- Two of these upright walls, 198 mm apart, form the backbone of the rear pod of a 28 kg unmanned aircraft. They join wing, engine wall, landing gear and tank.
- Datum: y aft from the nose, z up, in mm.
- Front wall's rear face y 988 (4 thick); engine wall's front face y 1511 (9 thick). Both have slots at z 365 to 395 and 505 to 535.
- Wing seat: underside z 550, 6 thick, slots at y 1060 to 1100, 1290 to 1330, 1460 to 1490. Wing screws at y 1195 and 1435.
- Belly: rises from about z 331 in front to 348 at the rear.
- Tabs to take in (y; z): tank floor 1122–1152, 1248–1292, 1346–1368; 358–362. Gear plate 1205–1235, 1305–1335; 349–358. Equipment tray 1005–1035, 1065–1095; 518–522. Throttle tray 1440–1495; 384–390. Cross wall 1108–1112; 385–415, 455–485.
- Loads: 1100 N between wing and pod at 4 g, and up to 2200 N upward when the parachute, which hangs from the wing at y 1172, opens, shared by both; wheel drag fore and aft.
- Petrol may drip on it. 120 a year.

Every neighbour meets this wall at right angles, so a flat sheet with slots is enough: 4 mm birch plywood, laser-cut. It needs a varnish against petrol. The same piece serves left and right.

End tabs pass right through the front and engine walls, and three top tabs enter the wing seat. Wing and engine loads thus reach the sheet in its own plane. The parachute's pull, up to 1100 N per wall, draws the wing seat up off its tabs, and there only glue holds. It acts ahead of the front wing screws, so these carry it, and they stand midway between the first two tabs. The sides of those two offer 2 × 80 × 5.75 = 920 mm², which makes 1.2 N/mm²; birch plywood bears about 2 N/mm² in rolling shear. The top tabs must therefore be glued over their whole sides, with epoxy. The slots for the landing gear plate are closed all round, so wheel drag presses on wood and does not depend on glue alone.

Six windows with 16 mm corners take out weight. The 28 mm post between the first two holds the cross wall's slots. The first window stops at z 502, below the equipment tray, and the last begins at z 406, above the throttle tray. A 22 mm band remains along the top.

The model, in build123d:

```python
"""Side frame, drawn flat: x is the brief's y (aft from the nose), y is its z (up), and the thickness runs along z from 0 to 4."""

import functools
import math
from bisect import bisect
from build123d import *

PLY_4 = 4
PLY_6 = 6
PLY_9 = 9
BOND = 0.1  # glue line
SHELL_BOND = 0.2
TAB_PLAY = 0.25
POD_LENGTH = 1520
POD_WALL = 1.6
KEEL_DRAFT = 3  # the belly is a shallow V, so that each half leaves its tool
SEAT_Z = 556  # top of the shells, underside of the wing
POD_ROWS = [  # y, half width, keel, crown, widest line, fullness above and below it (0.55 an ellipse, 1 nearly square)
    (0, 0, 374, 374, 374, 0.56, 0.56),
    (15, 45, 334, 440, 392, 0.56, 0.6),
    (40, 71, 315, 486, 409, 0.57, 0.66),
    (80, 95, 301, 527, 424, 0.58, 0.74),
    (140, 116, 293, 566, 438, 0.59, 0.84),
    (200, 129, 291, 592, 447, 0.6, 0.92),
    (280, 136, 292, 615, 455, 0.61, 0.98),
    (380, 138, 295.5, 630, 460, 0.62, 1),
    (520, 138, 300.5, 637, 462, 0.62, 1),
    (740, 138, 308, 635, 462, 0.62, 1),
    (960, 138, 315.5, 628, 462, 0.62, 1),
    (1035, 138, 318, 641, 462, 0.97, 1),
    (1110, 138, 320.5, 644, 462, 1.08, 1),
    (1170, 138, 322.5, 630, 462, 1.08, 1),
    (1225, 138, 324.5, 617, 462, 1.04, 1),
    (1530, 138, 335, 617, 462, 1, 1),
]
WING_FORMER_Y = 984
FIREWALL_Y = POD_LENGTH - PLY_9
FRAME_TOP = SEAT_Z - PLY_6
SIDE_X = 99  # inner face of each side frame
SIDE_START = WING_FORMER_Y + PLY_4
SIDE_END_TABS = [(365, 395), (505, 535)]
SIDE_TOP_TABS = [(1060, 1100), (1290, 1330), (1460, 1490)]
SIDE_WINDOWS = [(1002, 1096, 362, 502), (1124, 1184, 378, 528), (1208, 1258, 384, 528), (1280, 1336, 384, 528), (1352, 1412, 378, 528), (1428, 1496, 406, 528)]
TANK_FLOOR_Z = 362
TANK_FLOOR_TABS = [(1122, 1152), (1248, 1292), (1346, 1368)]
TANK_FORMER_TABS = [(385, 415), (455, 485)]
TRAY_Z, TRAY_END, TRAY_TABS = 522, 1108, [(1005, 1035), (1065, 1095)]
THROTTLE_TRAY_Z = 390
THROTTLE_TRAY_TABS = [(1440, 1495)]
MAIN_Y = 1270
GEAR_PLATE_Z, GEAR_PLATE_W, GEAR_TAB = TANK_FLOOR_Z - PLY_4 - PLY_9, 130, 30  # glued face to face under the tank floor
GEAR_TABS = [(-GEAR_PLATE_W / 2, GEAR_TAB - GEAR_PLATE_W / 2), (GEAR_PLATE_W / 2 - GEAR_TAB, GEAR_PLATE_W / 2)]
TANK_FORMER_Y = TRAY_END


def sin(degrees):
    return math.sin(math.radians(degrees))


def cos(degrees):
    return math.cos(math.radians(degrees))


def tan(degrees):
    return math.tan(math.radians(degrees))


def span(x0, x1, y0, y1, radius=0, mode=Mode.ADD):
    """A rectangle between these limits, in the open sketch."""
    with Locations(((x0 + x1) / 2, (y0 + y1) / 2)):
        RectangleRounded(abs(x1 - x0), abs(y1 - y0), radius, mode=mode) if radius else Rectangle(abs(x1 - x0), abs(y1 - y0), mode=mode)


def window(x0, x1, y0, y1, radius=0):
    span(x0, x1, y0, y1, radius, Mode.SUBTRACT)


def mortise(x0, x1, y0, y1):
    """The slot for a tab of these limits."""
    window(min(x0, x1) - TAB_PLAY / 2, max(x0, x1) + TAB_PLAY / 2, min(y0, y1) - TAB_PLAY / 2, max(y0, y1) + TAB_PLAY / 2)


def pod_row(y):
    """The row at y, on curves that pass through the given rows, never overshoot them, and close round at the nose."""
    knots = [math.sqrt(row[0]) for row in POD_ROWS]
    s = math.sqrt(min(max(y, 0), POD_ROWS[-1][0]))
    k = min(bisect(knots, s), len(knots) - 1) - 1
    rate = lambda j, i: (POD_ROWS[j + 1][i] - POD_ROWS[j][i]) / (knots[j + 1] - knots[j])

    def slope(j, i):
        p, q = rate(max(j - 1, 0), i), rate(min(j, len(knots) - 2), i)
        return 2 * p * q / (p + q) if p * q > 0 else 0

    h = knots[k + 1] - knots[k]
    t = (s - knots[k]) / h
    return [(1 + 2 * t) * (1 - t) ** 2 * POD_ROWS[k][i] + t * (1 - t) ** 2 * h * slope(k, i) + t * t * (3 - 2 * t) * POD_ROWS[k + 1][i] + t * t * (t - 1) * h * slope(k + 1, i) for i in range(1, 7)]


@functools.cache
def pod_poles(y, inset=0.0, seam_x=0.0, length=0.0):
    """Bezier poles (x, z) of the lower and upper quarter, inset from the outside all the way from y to y + length."""
    ball = [(pod_row(end - inset * sin(a)), inset * cos(a)) for end in {y, y + length} for a in range(-10, 90, 5)]
    half, keel, crown = min(r[0] - d for r, d in ball), max(r[1] + d for r, d in ball), min(r[2] - d for r, d in ball)
    low, high, mid, above, below = pod_row(y)[1:]
    mid = keel + (crown - keel) * (mid - low) / (high - low)
    above, below = (full + 2 * inset * (full - 0.55) / (half + rise) for full, rise in ((above, crown - mid), (below, mid - keel)))  # keeps the wall even in the corners
    lean = below * half * tan(KEEL_DRAFT)
    return ([(seam_x, keel), (below * half, keel + lean), (half, mid - below * (mid - keel - lean)), (half, mid)],
            [(half, mid), (half, mid + above * (crown - mid)), (above * half, crown), (seam_x, crown)])


def on_quarter(poles, axis, value):
    """The point of a quarter whose x (axis 0) or z (axis 1) has that value."""
    at = lambda t: [sum(math.comb(3, k) * t**k * (1 - t) ** (3 - k) * p[i] for k, p in enumerate(poles)) for i in (0, 1)]
    low, high = 0, 1
    for _ in range(30):
        t = (low + high) / 2
        low, high = (t, high) if at(t)[axis] < value else (low, t)
    return at(low)


def pod_belly(y, x, inset=POD_WALL + SHELL_BOND):
    return on_quarter(pod_poles(y, inset)[0], 0, x)[1]


belly = lambda y: pod_belly(y, SIDE_X + PLY_4) + BOND
with BuildPart() as frame:
    with BuildSketch():
        Polygon((SIDE_START, belly(SIDE_START)), (FIREWALL_Y, belly(FIREWALL_Y)), (FIREWALL_Y, FRAME_TOP), (SIDE_START, FRAME_TOP), align=None)
        for tab in SIDE_END_TABS:
            span(WING_FORMER_Y, POD_LENGTH, *tab)
        for tab in SIDE_TOP_TABS:
            span(*tab, FRAME_TOP, SEAT_Z - TAB_PLAY)
        for opening in SIDE_WINDOWS:
            window(*opening, 16)
        for tabs, z, t in ((TANK_FLOOR_TABS, TANK_FLOOR_Z, PLY_4), (TRAY_TABS, TRAY_Z, PLY_4), (THROTTLE_TRAY_TABS, THROTTLE_TRAY_Z, PLY_6)):
            for tab in tabs:
                mortise(*tab, z - t, z)
        for tab in TANK_FORMER_TABS:
            mortise(TANK_FORMER_Y, TANK_FORMER_Y + PLY_4, *tab)
        for y0, y1 in GEAR_TABS:
            mortise(MAIN_Y + y0, MAIN_Y + y1, GEAR_PLATE_Z, GEAR_PLATE_Z + PLY_9)
    extrude(amount=PLY_4)

result = frame.part
```
